Until a gas cartridge is installed, its threaded brass ends must be kept free of dust and damp. The cover goes on by a push and comes off by hand with 3 to 30 N. It must not fall off in the carton.

All distances run back from the flat nose of the brass end, which is 9.3 mm across. A 7/16-20 UNF thread has full crests, 11.11 mm nominal and about 11.04 mm as plated, from 2.5 to 7.1 mm. It then slopes at 45° down to a 9.3 mm neck at 8 mm. A hexagon, 14.3 mm across flats, starts at 10.5 mm; stay clear of it so that fingers can get behind the cover. Storage is indoors at 5 to 50 °C. At 4,000 a year there is money for simple tooling only.

The cover has to stretch over a thread and recover, so it is injection moulded in LDPE. That softness also lets its inner bead strip off a plain core, without side parts in the mould.

The wall and top are 0.8 mm thick, with 0.5° of draft inside and out. The bore is 11.2 mm at the mouth and narrows to about the nominal crest size at the foremost full thread. The inside is 8 mm deep, so the top rests on the nose and the mouth stops 2.5 mm short of the hexagon.

A rounded bead, 10.8 mm across inside, sits 0.7 mm from the mouth. It stretches 0.3 mm over the nominal crests and snaps behind the last one, where the slope draws the cap onto the nose. The pull-off force is estimated at 20 N and has to be tested.

The model, in build123d:

```python
"""Shipping cap. The mouth lies at z = 0."""

from math import radians, tan
from build123d import *

EDGE_BREAK = 0.3
CAP_D, CAP_H, CAP_TOP_T, CAP_DRAFT, CAP_R = 12.8, 8.8, 0.8, 0.5, 0.5
CAP_BORE = 11.2  # slides over the thread's crests
BEAD_BORE, BEAD_R, BEAD_Z = 10.8, 0.4, 0.7  # snaps behind the last thread
ON_BASE = (Align.CENTER, Align.CENTER, Align.MIN)

slope, depth = tan(radians(CAP_DRAFT)), CAP_H - CAP_TOP_T
with BuildPart() as cap:
    Cone(CAP_D / 2, CAP_D / 2 - CAP_H * slope, CAP_H, align=ON_BASE)
    fillet(cap.edges().sort_by(Axis.Z)[-1], CAP_R)
    Cone(CAP_BORE / 2, CAP_BORE / 2 - depth * slope, depth, align=ON_BASE, mode=Mode.SUBTRACT)
    fillet(cap.edges(Select.LAST).sort_by(Axis.Z)[-1], EDGE_BREAK)
    with Locations((0, 0, BEAD_Z)):
        Torus(BEAD_BORE / 2 + BEAD_R, BEAD_R)

result = cap.part
```
